A bench centrifuge's upper housing carries lid, lock and control panel on a 180 x 270 mm base with a tongue 1.1 mm thick and 2.5 mm high; 4,000 are needed a year, wiped with 70% ethanol. From the middle of that joint (x right, y back, z up), the base's hollow posts end at (±60, 107, 52.5) and (±69, -79, 67.5), the bowl's gasket needs a 160 mm opening round (0, 38) in a deck at z 64, and a key and display board slopes at 45 degrees, 6.9 mm behind a face through (0, -119.5, 42.5). The lid opens to 80 degrees on 3 mm pins centred at (±25, 122, 67.5) and takes 20 N 194 mm from them; its 3 x 11 mm striker enters at (0, -55), and pulling it presses the lock's bracket up at y -79, z 67.5 with 110 N. Round each pin a lid spring of 1 mm wire, 8.3 mm across, puts a leg through the deck. A 0.3 mm overlay, with a 0.5 mm display pane behind it, lies in the sloping face.

One ABS moulding with 2.5 mm walls brings deck, panel, hinge ears and screw bosses together, which pays at 4,000 a year. The walls lean inward towards the top, so the core draws out. A rebate takes the base's tongue with 0.2 mm play at its foot and above it, and 0.1 mm beside its tip.

The open lid lands on the heels' sloping faces, 7 to 10 mm behind the pins. Square to the slope, their push has a lever of about 7.2 mm, so 20 N becomes some 540 N (20 x 194 / 7.2), shared by four ears. They are 4 mm thick at the pins, their heels run some 30 mm down the rear wall, and ribs back them inside. This is to be tested.

The lock's bracket seats under the shell, so a pull on the lid presses it against bosses and five ribs. Its screws, 24 mm in front of the striker, are loaded too.

A thin wall under the deck's opening encloses the gasket. The panel's bosses have upright sides to draw with the core; their slanted pilot holes are drilled afterwards. Cut square to the panel, the overlay's recess would catch the tool by 0.2 mm at its upper edge. Its edges are therefore upright, and it opens 0.3 mm further up the face, which leaves a gap of 0.5 mm above the overlay there and 0.2 mm at the recess's floor.

The model, in CadQuery:

```python
"""Shell. Its z counts from the bench, 32 mm below the joint with the base."""

import math
import cadquery as cq

WIDTH, LENGTH, WALL, DRAFT = 180, 270, 2.5, 1
SEAM = 32
DECK = 96
TOP = 111
SECTIONS = [(SEAM, 0, 24, 25), ((SEAM + TOP) / 2, 3, 22, 30), (TOP, 10.5, 18, 36)]  # height, lean, front and rear corner radius
BAND_DRAFT = 2
TONGUE_W = 1.1
TONGUE_H = 2.5
PLAY = 0.2
RAMP_Y, EDGE_R = -59, 3
SLOT_W, SLOT_L = 4.6, 14
BOSS_D = 6.4
PILOT_D = 2.3
PILOT_L = 9
SHELL_POSTS = [(s * x, y, z) for s in (-1, 1) for x, y, z in ((60, 107, 84.5), (69, -79, 99.5))]
PANEL_Y, PANEL_Z = -119.5, 74.5
PANEL = cq.Plane(origin=(0, PANEL_Y, PANEL_Z), xDir=(1, 0, 0), normal=(0, -1, 1))
KEY_PITCH = 22
KEY_HOLE = 11
KEYS = [*((i * KEY_PITCH, 0, 12.5) for i in range(-2, 3)), (63, 17.5, 15.5)]  # across, up, embossed diameter
OVERLAY_SIDE, OVERLAY_T = [(73.5, -13), (78, 14), (74, 47.5)], 0.3
LCD = (94, 24, 5.6)
LCD_V = 22
PANE, PANE_T, PANE_V = (100, 31), 0.5, LCD_V + WALL / 2  # bonded all round behind the overlay's window
PANEL_GAP = 6.9
PANEL_SCREWS = [(-33, -2), (11, -2), (57, 2), (-56, 31), (57, 31)]
AXIS_Y, OPENING_R = 38, 80
FLANGE_Z = 90.5
LID_POSE = 45
LID_OPEN = 80
HINGE_Y = 122
HINGE_Z = 99.5
FORK_X = 25
KNUCKLE_R = 4.2
PIN_D = 3
PIN_L = 24
FORK_GAP = 9.2
LUG_T = 3
EAR_T = 4
EAR_HOLE = PIN_D - 0.02
HEEL, HEEL_H, POCKET = 10, 36, 1.1  # the open lid lands on a heel behind each ear
EARS = [x + s * (PIN_L - EAR_T) / 2 for x in (-FORK_X, FORK_X) for s in (-1, 1)]
COIL_WIRE = 1
COIL_R = 3.65
COIL_TURNS = 7 + LID_POSE / 360
COIL_PITCH = 1.1
COIL_L = COIL_TURNS * COIL_PITCH
LOCK_Y = -55
BRACKET_Y = -79
BRACKET_Z = 99.5
BRACKET_SCREWS = [(x, BRACKET_Y) for x in (-10, 18, 52)]
SHELL_RIB, SHELL_RIBS = (1.3, 28, 12), {BRACKET_Z: [(x, BRACKET_Y) for x in (-17, -3, 4, 11, 25)], DECK - 13: [(x, HINGE_Y + 10.5) for x in EARS]}


def lean(height, angle=DRAFT):
    return height * math.tan(math.radians(angle))


def turned(*points):
    """A profile of (radius, height) revolved about z."""
    return cq.Workplane("XZ").polyline(points).close().revolve(360, (0, 0, 0), (0, 1, 0))


def across(*points):
    """A side profile of (y, z) drawn right across the housing."""
    return cq.Workplane("YZ").polyline(points).close().extrude(WIDTH, both=True)


def rounded(width, length, front, rear):
    """A rectangle with its own corner radius at the front and at the rear."""
    return (
        cq.Sketch()
        .rect(width, length)
        .vertices("<Y")
        .fillet(front)
        .reset()
        .vertices(">Y")
        .fillet(rear)
        .reset()
    )


def drafted(width, length, radius, height):
    """A rounded block that widens upwards by the draft."""
    grow = lean(height)
    top = rounded(width + 2 * grow, length + 2 * grow, radius + grow, radius + grow)
    return (
        cq.Workplane()
        .placeSketch(rounded(width, length, radius, radius), top.moved(cq.Location((0, 0, height))))
        .loft(ruled=True)
    )


def copies(body, places):
    """The body set at each of the places."""
    return cq.Workplane().pushPoints(places).eachpoint(lambda loc: body.val().moved(loc))


def hull(inset=0):
    """The bulging walls that shell and lid share."""
    plans = [
        rounded(WIDTH - 2 * (step + inset), LENGTH - 2 * (step + inset), front - inset, rear - inset).moved(cq.Location((0, 0, z)))
        for z, step, front, rear in SECTIONS
    ]
    wires = [face.outerWire() for plan in plans for face in plan]
    return cq.Workplane(obj=cq.Solid.makeLoft(wires))


def shell_body(inset=0):
    """The hull cut to deck, ramp, crest and panel."""
    slant, deck, top = inset * math.sqrt(2), DECK - inset, TOP - inset
    ramp = [(RAMP_Y - slant - (z - DECK), z) for z in (deck, top)]
    panel = [(PANEL_Y + slant + z - PANEL_Z, z) for z in (top, 0)]
    return hull(inset).intersect(across((LENGTH, 0), (LENGTH, deck), *ramp, *panel))


def seam_outline(inset):
    return rounded(WIDTH - 2 * inset, LENGTH - 2 * inset, SECTIONS[0][2] - inset, SECTIONS[0][3] - inset)


def screw_boss():
    """Its seat lies on z = 0, its root above."""
    root = PILOT_L + 0.5
    return turned((PILOT_D / 2, 0), (BOSS_D / 2, 0), (BOSS_D / 2 + lean(root), root), (0, root), (0, PILOT_L), (PILOT_D / 2, PILOT_L))


def overlay_outline(grow=0, rise=0):
    """Its upper edge can be set further up the panel."""
    low, mid, high = [(u + grow, v + math.copysign(grow, v)) for u, v in OVERLAY_SIDE]
    high = (high[0], high[1] + rise)
    return (
        cq.Sketch()
        .arc(low, mid, high)
        .segment((-high[0], high[1]))
        .arc((-mid[0], mid[1]), (-low[0], low[1]))
        .close()
        .assemble()
        .vertices("<Y")
        .fillet(12 + grow)
        .reset()
        .vertices(">Y")
        .fillet(5 + grow)
        .reset()
    )


def hinge_ear():
    """Its heel runs out down the rear wall."""
    root = DECK - HINGE_Z - 0.5
    open_lid = (
        hull()
        .rotate((0, HINGE_Y, HINGE_Z), (-1, HINGE_Y, HINGE_Z), LID_OPEN)
        .translate((0, -HINGE_Y, -HINGE_Z))
    )
    heel = (
        cq.Workplane("YZ")
        .polyline([(HEEL - 4, root), (HEEL - 1, 0), (HEEL, 0), (HEEL + lean(HEEL_H), -HEEL_H), (KNUCKLE_R, -HEEL_H), (KNUCKLE_R, root)])
        .close()
        .extrude(EAR_T, both=True)
        .cut(open_lid)
    )
    knuckle = cq.Workplane("YZ").circle(KNUCKLE_R).extrude(EAR_T, both=True)
    foot = KNUCKLE_R + lean(5, 5)
    neck = (
        cq.Workplane("YZ")
        .polyline([(-foot, -5), (foot, -5), (KNUCKLE_R, 0), (-KNUCKLE_R, 0)])
        .close()
        .extrude(EAR_T, both=True)
    )
    low, high = EAR_T / 2 + lean(HEEL_H), EAR_T / 2 - lean(HEEL_H)
    sides = (
        cq.Workplane("XZ")
        .polyline([(-low, -HEEL_H), (low, -HEEL_H), (high, HEEL_H), (-high, HEEL_H)])
        .close()
        .extrude(2 * HEEL, both=True)
    )
    pin = cq.Workplane("YZ").circle(EAR_HOLE / 2).extrude(EAR_T, both=True)
    return heel.union(knuckle).union(neck).intersect(sides).cut(pin)


def shell_ribs():
    """They take a pull on the lid: over the lock bracket, and under the hinge ears."""
    width, length, height = SHELL_RIB
    grow = 2 * lean(height, 0.6)
    rib = (
        cq.Workplane()
        .rect(width, length)
        .workplane(offset=height)
        .rect(width + grow, length + grow)
        .loft(ruled=True)
    )
    places = [(x, y, z) for z, points in SHELL_RIBS.items() for x, y in points]
    return shell_body(1).intersect(copies(rib, places))


def panel_boss():
    """Its seat is parallel to the panel and its sides are upright, so that it draws with the core."""
    reach = (PANEL_GAP - WALL) * math.sqrt(0.5)
    slab = (
        cq.Workplane()
        .box(30, 30, PANEL_GAP - 2, centered=(True, True, False))
        .rotate((0, 0, 0), (1, 0, 0), 45)
    )
    return drafted(BOSS_D - 1, reach + 4, 2, 3 * BOSS_D).translate((0, -reach / 2, -BOSS_D)).intersect(slab)


def drawn(sketch, depth):
    """A sketch on the panel, extruded down in the line of draw."""
    return cq.Workplane().newObject(
        [cq.Solid.extrudeLinear(face.moved(PANEL.location), cq.Vector(0, 0, -depth)) for face in sketch]
    )


def hinge_pocket():
    """Room for a coil and its lugs, and a hole for the spring's leg."""
    lugs = (
        cq.Workplane(origin=(0, 2, 0))
        .rarray(FORK_GAP + LUG_T - 0.2, 1, 2, 1)
        .rect(LUG_T + 0.8, 10.5)
        .extrude(-POCKET)
    )
    leg = (
        cq.Workplane(origin=(-COIL_L / 2, COIL_R - 0.3, 0))
        .circle(COIL_WIRE / 2 + 0.3)
        .extrude(-(WALL + 0.5))
    )
    return cq.Workplane().rect(FORK_GAP, 5).extrude(-POCKET).union(lugs).union(leg)


def shell_moulding():
    body = shell_body()
    shell = (
        body.faces("+(0,-1,1)")
        .edges()
        .add(body.faces(">Z").edges("<X or >X"))
        .fillet(EDGE_R)
    )
    shell = shell.union(copies(hinge_ear(), [(x, HINGE_Y, HINGE_Z) for x in EARS]))
    shell = shell.cut(shell_body(WALL))

    # outer wall of the gasket's groove
    groove_wall = turned((OPENING_R + 0.1, FLANGE_Z + PLAY), (OPENING_R + 1.5, FLANGE_Z + PLAY), (OPENING_R + 1.6, DECK - WALL), (OPENING_R, DECK - WALL))
    shell = shell.union(groove_wall.translate((0, AXIS_Y, 0)))

    # rebate for the base's tongue
    inset, height = WALL - TONGUE_W - PLAY, TONGUE_H + PLAY
    rebate = (
        cq.Workplane()
        .placeSketch(
            seam_outline(inset),
            seam_outline(inset + lean(height, BAND_DRAFT)).moved(cq.Location((0, 0, height))),
        )
        .loft(ruled=True)
    )
    shell = shell.cut(rebate.translate((0, 0, SEAM)))

    # chamber and striker slot
    chamber = turned((0, 0), (OPENING_R, 0), (OPENING_R + lean(8), 8), (0, 8))
    shell = shell.cut(chamber.translate((0, AXIS_Y, DECK - WALL)))
    shell = shell.cut(drafted(SLOT_W, SLOT_L, 1, 8).translate((0, LOCK_Y - 0.5, DECK - WALL)))

    # pockets for coils and lugs, and holes for the springs' legs
    shell = shell.cut(copies(hinge_pocket(), [(-FORK_X, HINGE_Y, DECK), (FORK_X, HINGE_Y, DECK)]))

    shell = shell.union(shell_ribs())
    shell = shell.union(copies(screw_boss(), [*SHELL_POSTS, *[(x, y, BRACKET_Z) for x, y in BRACKET_SCREWS]]))

    # openings under the overlay, cut in the line of draw
    window = rounded(LCD[0] + 1, LCD[1] + WALL + 1, 1, 1).moved(cq.Location((0, PANE_V, 0)))
    keys = cq.Sketch().push([key[:2] for key in KEYS]).circle(KEY_HOLE / 2).reset()
    shell = shell.cut(drawn(window, 2 * WALL)).cut(drawn(keys, 2 * WALL))

    shell = shell.union(copies(panel_boss(), [PANEL.toWorldCoords((u, v, -PANEL_GAP)) for u, v in PANEL_SCREWS]))
    # recesses for overlay and pane, also in the line of draw, so they open further up than they reach at their floors
    shell = shell.cut(drawn(overlay_outline(PLAY, OVERLAY_T), OVERLAY_T * math.sqrt(2)))
    pane = rounded(PANE[0] + 2 * PLAY, PANE[1] + PANE_T + 2 * PLAY, 1, 1).moved(cq.Location((0, PANE_V + PANE_T / 2, -OVERLAY_T)))
    return shell.cut(drawn(pane, PANE_T * math.sqrt(2)))


pilots = cq.Workplane(PANEL).pushPoints(PANEL_SCREWS).circle(PILOT_D / 2).extrude(-PANEL_GAP)

result = shell_moulding().cut(pilots)
```
